A hand winch's pinion shaft, 19.94 mm in diameter, turns in two of these, one in each side of a steel frame; that makes 4,000 a year. Each side is 5 mm thick with a reamed 25 mm hole. Taking the side's outer face as the datum, on the crank's side a brake disc turns with the shaft 2.5 mm outside it, and the pinion's end face is 6.5 mm inside it. The gear and the crank together press up to 4 kN on the more heavily loaded one, and 5 kN at proof load. The shaft turns slowly, by hand, and can be greased at assembly. The winch stands outdoors.

The frame's side is only 5 mm thick, too short a bearing by itself. A collared bush makes use of the gaps on both sides. Its body is 6 mm long and reaches 1 mm past the inner face; the collar adds 2 mm outside. That leaves 0.5 mm to the pinion and 0.5 mm to the brake disc.

The bush is 8 mm long, and the chamfers at the two ends of its bore leave 7 mm to bear on the shaft. Over 7 mm, 5 kN on a 20 mm shaft is 36 MPa, which greased phosphor bronze carries at hand speed.

The bush is turned complete from bar. Its outside is 25.07 mm for a press fit in the 25 mm hole. The bore is made 20.06 mm, because it closes as the bush is pressed in. The collar, 32 mm across, sets the depth. Half-millimetre chamfers lead the bush into the frame and the shaft into the bore.

The part in OpenSCAD (millimetres):

```openscad
// Shaft bush.

$fn = 96;

SIDE_T = 5;
SHAFT_D = 20;
SHAFT_BUSH = 25;

bore = SHAFT_D + 0.06;
d = SHAFT_BUSH + 0.07;
length = SIDE_T + 1;
collar_d = 32;
collar_t = 2;
chamfer = 0.5;

rotate_extrude()
    polygon([
        [bore / 2 + chamfer, -length],
        [d / 2 - chamfer, -length],
        [d / 2, -length + chamfer],
        [d / 2, 0],
        [collar_d / 2, 0],
        [collar_d / 2, collar_t],
        [bore / 2 + chamfer, collar_t],
        [bore / 2, collar_t - chamfer],
        [bore / 2, -length + chamfer]
    ]);
```
